- Job: the outer frame of a knee exerciser's base. It lies on the bed and ties the hip pivot to the tracks and to a sliding extension.
- Datum: middle of the hip end, on the frame's centre line.
- Hip pivot lug, 30 mm wide, at the datum. A 38 mm long rubber sleeve sits on a straight length at each side, centred 37 mm from the middle.
- Cross members, 25 mm wide and 15 mm high, join the two sides at 332 and 772 mm.
- The extension has two round legs, 18 mm outside at 270 mm centres. They slide into the foot end and travel 150 mm.
- An M6 clamp screw presses on each leg from above, at 797 mm. Its thread is in a 12 mm round boss, welded on top of the side.
- Load: 350 N at the hip lug; on the floor, 700 N stepped on anywhere between the cross members, which have feet.
- Wiped with disinfectant; 200 a year.

The extension's legs settle the layout: two sides at 270 mm centres that are themselves tubes. A single U bent from one length does this without a joint at the corners.

I take 22 x 1.8 mm tube in S235. Its bore of 18.4 mm gives the 18 mm legs 0.4 mm of play. Stepped on midway between the cross members, it sees 700 x 440 / 4 = 77 N m. Over a section modulus of 534 mm³ that is 144 MPa, against a yield of 235.

The bends have a centre-line radius of 78 mm. That leaves 114 mm straight across the hip end, and lug and sleeves together take 112. A larger radius would put the sleeves on the bend.

The sides run 812 mm from the datum, 15 mm past the clamp screws. Each screw gets a 6.6 mm hole through the upper wall only, so that the lower wall backs the leg when it is clamped.

CAD program (FreeCAD, mm):

```python
"""Base bow."""

import math

import FreeCAD as App
import Part
from FreeCAD import Vector

BASE_D, BASE_WALL, BASE_R, BASE_Y = 22, 1.8, 78, 135
BASE_FRONT, BASE_END = -17, 795
BASE_KNOB_X = 780

end = BASE_END - BASE_FRONT
flat = BASE_Y - BASE_R
mid = BASE_R * math.sqrt(0.5)

left_end = Vector(-BASE_Y, end, 0)
left_side = Vector(-BASE_Y, BASE_R, 0)
left_mid = Vector(-flat - mid, BASE_R - mid, 0)
left_front = Vector(-flat, 0, 0)
right_front = Vector(flat, 0, 0)
right_mid = Vector(flat + mid, BASE_R - mid, 0)
right_side = Vector(BASE_Y, BASE_R, 0)
right_end = Vector(BASE_Y, end, 0)

centre = Part.Wire([
    Part.LineSegment(left_end, left_side).toShape(),
    Part.Arc(left_side, left_mid, left_front).toShape(),
    Part.LineSegment(left_front, right_front).toShape(),
    Part.Arc(right_front, right_mid, right_side).toShape(),
    Part.LineSegment(right_side, right_end).toShape(),
])


def bent_rod(path, start, direction, radius):
    profile = Part.Wire([Part.makeCircle(radius, start, direction)])
    return path.makePipeShell([profile], True, False)


outer = bent_rod(centre, left_end, Vector(0, -1, 0), BASE_D / 2)
inner = bent_rod(centre, left_end, Vector(0, -1, 0), BASE_D / 2 - BASE_WALL)
part = outer.cut(inner)

for s in (-1, 1):
    part = part.cut(Part.makeCylinder(3.3, BASE_D, Vector(s * BASE_Y, BASE_KNOB_X - BASE_FRONT, 0)))

result = part
Part.show(result)
```
